- Job: seal a screw-capped glass sample vial and, by pushing back, keep the cap's thread loaded.
- Above it: a flat seat in the cap, 21.8 mm across and 0.8 mm deep, with a 0.2 mm corner radius. The seal goes in past thread crests 21.9 mm across. A 6 mm spot of steam-proof rubber cement on its dry back keeps it in the seat when the cap is off.
- Below it: a glass rim with a flat land from 19 to 20.5 mm diameter, which turns against the seal as the cap closes.
- Load: about 280 N on the land in normal closing, 430 N at most.
- The cap's mouth is 10 mm below the seat, and must stay clear of shoulders that begin 9.8 mm below the rim. Nothing else stops the cap.
- The sample side meets water, ethanol and solvents. Steam at 121 °C unclamped; storage down to -20 °C.
- A million a year, at consumable cost.

No single cheap material both springs back and resists every solvent, so the disc is a laminate. EPDM rubber, 1 mm thick, is the spring and bears steam and cold. A 0.13 mm PTFE film faces the sample and lets the rim slide without twisting the disc.

The aim is a 0.2 mm squeeze in normal closing, a fifth of the rubber; this is to be tested. The disc then holds the rim 0.93 mm from the seat, so the cap's mouth ends 10 - 0.93 = 9.07 mm below the rim, 0.7 mm short of the highest shoulder.

At 21.4 mm across it passes the thread crests, lies on the flat of the seat inside the corner radius, and, when centred, reaches 0.45 mm beyond the land all round.

With one thickness and a plain round outline, it is punched in one stroke from bought, ready-bonded strip.

The part in FreeCAD (millimetres):

```python
"""Liner. PTFE face on z = 0, rubber back toward the cap's roof."""

import FreeCAD as App
import Part
from FreeCAD import Vector

LINER_D = 21.4  # passes the crests of the cap's thread and lies on the flat of the seat
RUBBER_T, FACING_T = 1, 0.13
LINER_T = RUBBER_T + FACING_T

liner = Part.makeCylinder(LINER_D / 2, LINER_T)

result = liner
Part.show(result)
```
